Loose cables pass directly beneath a robot's first belt drive and must never touch it. Depths are measured down from the drive plate's lower face; x runs from the driven pulley to the motor.

- Driven pulley with belt: 29.7 mm radius at x 0.
- Motor pulley: 20.3 mm radius over its flanges at x 134.7, sliding ±1.5 mm; its lowest edge is at 22.2 mm.
- Gear unit's flange: 67 mm radius round x 0, down to 8 mm.
- Motor plate: 40.5 mm radius round the motor pulley, down to 6.4 mm; the head of a clamp screw at x 96.7 reaches 11.2 mm.
- A 36 mm cable sleeve turns slowly at x 0 and ends at 24.5 mm. The cables enter it from below.
- Cables, 3 to 7 mm thick, start at 25.5 mm beneath the drive. On one side they rise past it to a clip on the drive plate's edge at x 100.
- Free M4 threads in the drive plate: x 78, 11 mm to each side.
- The mould opens in one straight pull; 300 a year.

Between the motor pulley and the cables lie 3.3 mm, so the guard has to be thin and flat underneath. A moulded tub in PC-ABS V0 with 1.5 mm walls does it: its floor runs from 23.3 to 24.8 mm, 1.1 mm below the pulley.

The wall follows both pulleys with about 2 mm of play and includes the motor's tensioning travel. Its rim stops at 8.5 mm, just short of the gear unit's flange. All walls have 1.1° of draft toward the floor.

A rim at 8.5 mm all round would not keep the cables off the belt. Between the gear unit's flange and the motor plate, from about x 60 to 104, it would leave each side open for 8.5 mm below the drive plate, and even a 7 mm cable could slip in over it. So both side walls rise to 1 mm below the drive plate from x 62.5 to 101; that clears the flange by 1.3 mm. The ends of these raised walls lean in by 1.1° toward the drive plate, so the mould still opens in one pull. One clamp screw lies inside the tub, so the guard goes on only after the motor is clamped, near x 134.7. There the motor plate is 1.4 mm from the walls, and even at the far end of its travel the gap is at most 2.8 mm, too little for a 3 mm cable.

The sleeve ends inside the thickness of the floor, in a 38 mm hole. That leaves 1 mm all round, too little for a cable to slip through to the belt.

Two posts stand inside the belt's loop and reach up to the drive plate. Their M4 screws are sunk 16.3 mm, so no head meets the cables.

The model, in build123d:

```python
"""Belt guard. A tub between the harness and the belt and pulleys of axis 1; the sleeve ends in its floor.
z = 0 is the drive plate's lower face and +z points down, so GUARD_TOP is the underside of the floor."""

import math
from typing import NamedTuple
from build123d import *

DRAFT = 1.1  # on castings and mouldings
LEAD_IN = 0.5
PITCH = {3: 0.5, 4: 0.7, 5: 0.8, 6: 1.0}
CLEARANCE = {3: 3.4, 4: 4.5, 5: 5.5, 6: 6.6}
COUNTERBORE = {3: 6.2, 4: 8, 5: 9.5, 6: 11}
Z = Vector(0, 0, 1)


class Reducer(NamedTuple):
    """Cycloidal gear unit; its flange bears on z = 0, the input points to +z and the output to -z.
    One that sits behind a wall has threads in its end, and its flange is only a spigot through that wall."""
    ratio: int
    flange: float
    flange_t: float
    circle: float
    screw: int
    screws: int
    body: float
    length: float
    output: float
    output_h: float
    output_circle: float
    output_screw: int
    shaft: float
    hollow: float
    grams: int
    pin_circle: float = 0
    pin: tuple = (6, 16)
    wall: float = 0


class Belt(NamedTuple):
    """HTD stage; level is the belt's near edge over the face that carries motor and gear unit."""
    pitch: int
    motor_teeth: int
    teeth: int
    length: int
    width: int
    level: float

    def radius(self, teeth):
        return teeth * self.pitch / math.tau - PITCH_LINE[self.pitch]

    @property
    def centres(self):
        free = self.length - (self.teeth + self.motor_teeth) * self.pitch / 2
        step = (self.teeth - self.motor_teeth) * self.pitch / math.pi
        return round((free + math.sqrt(free**2 - 2 * step**2)) / 4, 1)


REDUCERS = {
    1: Reducer(59, 134, 8, 123, 5, 8, 112, 48, 70, 4, 56, 6, 44, 38, 4200, pin_circle=56, pin=(8, 20)),
    2: Reducer(119, 70, 0, 83, 5, 12, 95, 70, 70, 4, 38, 6, 17, 0, 3700, pin_circle=44, pin=(8, 20), wall=8),
    3: Reducer(75, 82, 7, 74, 4, 8, 66, 46, 52, 4, 36, 5, 14, 0, 1350, pin_circle=40),
    4: Reducer(21, 82, 7, 74, 4, 6, 66, 46, 44, 4, 34, 4, 26, 21, 1100),
    5: Reducer(33, 70, 6, 61, 3, 6, 52, 16, 40, 2.5, 23, 3, 8, 0, 380, pin_circle=27, pin=(4, 10)),
}
BELTS = {1: Belt(5, 24, 36, 420, 12, 9), 2: Belt(5, 24, 30, 350, 12, 9), 3: Belt(5, 18, 24, 525, 9, 8), 4: Belt(3, 18, 36, 144, 9, 13), 5: Belt(3, 20, 30, 336, 9, 7)}
PITCH_LINE = {5: 0.572, 3: 0.381}  # ISO 13050 H5M and H3M: the belt's cords lie so far over a pulley's tips
TENSION_TRAVEL = 3
GUARD_WALL, GUARD_PLAY, GUARD_POSTS, GUARD_LEVELS = 1.5, 2, ((78, 11), (78, -11)), (8.5, 23.3)  # rim and floor, under the drive plate
GUARD_SIDES = (62.5, 101, 1)  # between gear unit and motor plate the side walls rise, from x to x, to this level


class Holes(NamedTuple):
    """A row of like holes. way points out of the metal; seat is a counterbore (d, depth), sink a countersink's diameter."""
    way: Vector
    points: list
    d: float
    depth: float
    kind: str = "drill"
    through: bool = False
    seat: tuple = (0, 0)
    sink: float = 0
    moulded: bool = False

    @property
    def drill_d(self):
        return round(self.d - {"tap": PITCH.get(self.d), "ream": 0.2, "drill": 0}[self.kind], 1)

    @property
    def drill_depth(self):
        return self.depth + (0 if self.through else {"tap": 3 * PITCH.get(self.d, 0), "ream": 1, "drill": 0}[self.kind])

    def places(self, below=None):
        """Where the screws bear, or a depth below the mouth."""
        drop = self.seat[1] if below is None else below
        return [Plane(Vector(p) - self.way * drop, z_dir=self.way).location for p in self.points]


class Bore(NamedTuple):
    """A stepped bore: (d, depth from the mouth, is it a fit) for each step. The mouth has a lead-in."""
    way: Vector
    at: Vector
    steps: list


def cleared(way, points, d, depth, seat=0):
    return Holes(way, points, CLEARANCE[d], depth, through=True, seat=(COUNTERBORE[d], seat) if seat else (0, 0))


def polar(r, angle):
    return Vector(r, 0).rotate(Axis.Z, angle)


def bevelled(points):
    """A turned section (r, z); a third number chamfers that corner."""
    out = []
    for before, p, after in zip(points[-1:] + points[:-1], points, points[1:] + points[:1]):
        here = Vector(*p[:2])
        out += [here + (Vector(*q[:2]) - here).normalized() * p[2] for q in (before, after)] if len(p) > 2 else [here]
    return [(p.X, p.Y) for p in out]


def section(points, plane=Plane.XZ):
    with BuildSketch(plane) as sketch:
        with BuildLine():
            Polyline(*bevelled(list(points)), close=True)
        make_face()
    return sketch.sketch


def turned(points, place=Location()):
    with BuildPart() as part:
        revolve(section(points), Axis.Z)
    return part.part.moved(place)


def hole_shape(h):
    r, core, draft = h.d / 2, h.drill_d / 2, h.moulded * taper(h.seat[1] or h.depth / 2)
    if h.sink:
        mouth = [(h.sink / 2, 1), (h.sink / 2, 0), (r, r - h.sink / 2)]
    elif h.seat[0]:
        mouth = [(h.seat[0] / 2 + draft, 0), (h.seat[0] / 2, -h.seat[1]), (r, -h.seat[1])]
    else:
        mouth = [(r + draft, 0)]
    pilot = [(core, -h.depth), (core, -h.drill_depth)] if h.drill_depth > h.depth else []
    return turned([(0, mouth[0][1]), *mouth, (r, -h.depth), *pilot, (0, -h.drill_depth - (0 if h.through else 0.6 * core))])


def bore_shape(b):
    tops = [0] + [depth for _, depth, _ in b.steps]
    wall = [p for (d, depth, _), top in zip(b.steps, tops) for p in ((d / 2, -top), (d / 2, -depth))]
    return turned([(0, 0), (wall[0][0] + LEAD_IN, 0), (wall[0][0], -LEAD_IN), *wall[1:], (0, -tops[-1])])


def machine(features):
    """Cuts bores and rows of holes into the part that is being built."""
    for f in features.values():
        shape, points = (bore_shape(f), [f.at]) if isinstance(f, Bore) else (hole_shape(f), f.points)
        add([shape.moved(Plane(p, z_dir=f.way).location) for p in points], mode=Mode.SUBTRACT)


def taper(depth):
    return depth * math.tan(math.radians(DRAFT))


def two_circles(r0, r1, length):
    """The outline round a circle at the origin and one along +x."""
    angle = math.degrees(math.acos((r0 - r1) / length))
    end = Vector(length, 0)
    with BuildSketch() as outline:
        with BuildLine():
            near = ThreePointArc(polar(r0, angle), (-r0, 0), polar(r0, -angle))
            far = ThreePointArc(end + polar(r1, -angle), (length + r1, 0), end + polar(r1, angle))
            Line(near @ 1, far @ 0)
            Line(far @ 1, near @ 0)
        make_face()
    return outline.sketch


def boss(r, height):
    """Widens from its tip at z = 0 toward the wall that it stands on."""
    return Solid.make_cone(r, r + taper(height), height)


GUARD_TOP = GUARD_LEVELS[1] + GUARD_WALL
GUARD = {
    "screws": cleared(Z, [Vector(*p, GUARD_TOP) for p in GUARD_POSTS], 4, GUARD_TOP, GUARD_TOP - GUARD_LEVELS[0])._replace(moulded=True),
    "sleeve": Holes(Z, [Z * GUARD_TOP], REDUCERS[1].hollow, GUARD_WALL, through=True),
}


def guard_shape(wall):
    """Round the belt, the motor pulley's flange and the travel that tensions them."""
    b, (rim, floor), top = BELTS[1], GUARD_LEVELS, GUARD_SIDES[2]
    large, small = (b.radius(teeth) + 1.8 + GUARD_PLAY + wall + taper(rim - top) for teeth in (b.teeth, b.motor_teeth))
    with BuildPart() as shape:
        extrude(two_circles(large, small, b.centres + TENSION_TRAVEL / 2).moved(Pos(0, 0, top)), floor + wall - top, dir=Z, taper=DRAFT)
        fillet(shape.edges().group_by(Axis.Z)[-1], 0.8 + wall)
    return shape.part


def guard_side_view():
    """Leaves the walls high between gear unit and motor plate, with draft on their ends, and cuts them down to the rim elsewhere."""
    rim, (start, end, _) = GUARD_LEVELS[0], GUARD_SIDES
    lean = taper(rim)
    return section([(-99, rim), (start, rim), (start + lean, 0), (end - lean, 0), (end, rim), (199, rim), (199, 99), (-99, 99)])


def guard_posts():
    return [boss(COUNTERBORE[4] / 2 + GUARD_WALL - 0.2, GUARD_TOP).moved(Pos(*p)) for p in GUARD_POSTS]


with BuildPart() as guard:
    add(guard_shape(GUARD_WALL))
    add(guard_shape(0), mode=Mode.SUBTRACT)
    extrude(guard_side_view(), 99, both=True, mode=Mode.INTERSECT)
    add(guard_posts())
    machine(GUARD)

result = guard.part
```
